Two shafts in a robot's wrist exchange drive through an idler. Each shaft needs one of these gears, so 2,400 are made a year.

Datum: the outer face of the shaft's inner bearing; distances outward along the shaft, in mm.

- Shaft: a 14.98 land from 0 to 8, then an involute spline from 16 to 29.5, module 0.6, 22 teeth, 25°.
- Bearing 15 × 32 at 0: the gear's end bears on its inner ring. On one of the shafts, a retaining ring just outside the bearing leaves an opening of only 22.9.
- Idler: 27 teeth, module 1.5, 20°, from 18 to 30, on an axis 40.5 away. Ratio 1:1.
- At 30 a washer and the outer bearing follow.
- The teeth turn in round pockets, 48 across on one shaft and 58 on the other.
- Torque 19 N m at peak, both ways, at up to 2,460 rpm, in grease.

Ratio and centre distance settle the teeth: 27 of module 1.5, 12 mm wide, 43.5 mm across the tips. The smaller pocket leaves 2.2 mm round them. At 19 N m the tooth force is 19/0.02025 = 940 N, and the root stress about 150 MPa. Reversing load and steady running call for hard flanks, so I use 16MnCr5, hobbed and then case-hardened.

A spline drives well but centres poorly. So the bore starts with a 15 mm pilot, ground after hardening, which sits on the shaft's land and keeps the teeth running true. Beyond it the spline is broached.

The hub reaches 18 mm back from the teeth to the bearing, so no loose spacer is needed. It is 20 mm across, which passes the retaining ring's lugs with 1.4 mm to spare on each side.

Each tooth is thinned by 0.08 mm for backlash.

CAD program (CadQuery, mm):

```python
"""Side gear. z runs outward along the shaft; the brief's datum, the outer face of the inner bearing, is at z = 42."""

import math
import cadquery as cq

LEAD_IN = 0.5
BACKLASH = 0.08  # taken off each tooth
SPLINE_MODULE = 0.6  # involute splines
SPLINE_ANGLE = 25


def polar(r, angle):
    return r * math.cos(math.radians(angle)), r * math.sin(math.radians(angle))


SMALL_SPLINE = 22
SIDE_MODULE, SIDE_TEETH, SIDE_GEAR_Y = 1.5, 27, (60, 72)
CROSS_BEARING_Y = 33
CROSS_HUB_Y = CROSS_BEARING_Y + 9


class Teeth:
    """Involute teeth of a spur gear or a spline."""

    def __init__(self, module, count, z0=0, z1=0, pressure=20, thinned=BACKLASH):
        self.module = module
        self.count = count
        self.z0 = z0
        self.z1 = z1
        self.pressure = pressure
        self.thinned = thinned

    @property
    def tip_d(self):
        return round(self.module * (self.count + 2), 3)

    @property
    def base_r(self):
        return self.module * self.count / 2 * math.cos(math.radians(self.pressure))

    def half_angle(self, r):
        """Half the angle, in degrees, that a tooth takes up at radius r."""
        involute = lambda a: math.tan(a) - a
        at_pitch = (math.pi * self.module / 2 - self.thinned) / (self.module * self.count)
        return math.degrees(at_pitch + involute(math.radians(self.pressure)) - involute(math.acos(min(1, self.base_r / r))))


def spline_bore(count):
    return round(SPLINE_MODULE * (count - 1.6), 1)


def spline_outline(count):
    """What the broach takes out of a splined hub."""
    space = Teeth(SPLINE_MODULE, count, pressure=SPLINE_ANGLE, thinned=0)
    radii = [SPLINE_MODULE * (count / 2 + height) for height in (-0.9, 0.2, 1.15)]
    return [polar(r, 360 * k / count + side * space.half_angle(r)) for k in range(count) for side in (-1, 1) for r in radii[::-side]]


def spur_gaps(teeth):
    """The gaps of a spur gear; a tooth points along +x."""
    count = teeth.count
    root, tip = teeth.module * (count / 2 - 1.25), teeth.tip_d / 2 + 0.1
    start = teeth.base_r
    flank = [polar(r, 180 / count - teeth.half_angle(r)) for r in (root, start, (start + tip) / 2, tip)]
    other = [(x, -y) for x, y in flank]
    gap = (
        cq.Workplane("XY", origin=(0, 0, teeth.z0))
        .moveTo(*flank[0])
        .lineTo(*flank[1])
        .threePointArc(flank[2], flank[3])
        .lineTo(tip + 1, 0)
        .lineTo(*other[3])
        .threePointArc(other[2], other[1])
        .lineTo(*other[0])
        .close()
        .extrude(teeth.z1 - teeth.z0)
        .val()
    )
    return cq.Workplane("XY").polarArray(0, 180 / count, 360, count).eachpoint(lambda loc: gap.moved(loc))


PILOT = 15  # diameter that centres the gear beside its spline
SIDE_GEAR_TEETH, CROSS_NECK_Y = Teeth(SIDE_MODULE, SIDE_TEETH, *SIDE_GEAR_Y), 50
HUB = 20

z0, z1 = SIDE_GEAR_Y
hub_r, tip_r = HUB / 2, SIDE_GEAR_TEETH.tip_d / 2
pilot_r, bore_r = PILOT / 2, spline_bore(SMALL_SPLINE) / 2
pilot_end = CROSS_NECK_Y + 4

# Edges that stand out get a lead-in.
outside = [
    (hub_r - LEAD_IN, CROSS_HUB_Y),
    (hub_r, CROSS_HUB_Y + LEAD_IN),
    (hub_r, z0),
    (tip_r - LEAD_IN, z0),
    (tip_r, z0 + LEAD_IN),
    (tip_r, z1 - LEAD_IN),
    (tip_r - LEAD_IN, z1),
]
inside = [
    (pilot_r + LEAD_IN, CROSS_HUB_Y),
    (pilot_r, CROSS_HUB_Y + LEAD_IN),
    (pilot_r, pilot_end),
    (bore_r + 0.3, pilot_end),
    (bore_r, pilot_end + 0.3),
    (bore_r, z1 - LEAD_IN),
    (bore_r + LEAD_IN, z1),
]

blank = cq.Workplane("XZ").polyline(outside + inside[::-1]).close().revolve(360, (0, 0, 0), (0, 1, 0))

broach = (
    cq.Workplane("XY", origin=(0, 0, CROSS_HUB_Y))
    .polyline(spline_outline(SMALL_SPLINE))
    .close()
    .extrude(z1 - CROSS_HUB_Y)
)

result = blank.cut(spur_gaps(SIDE_GEAR_TEETH)).cut(broach)
```
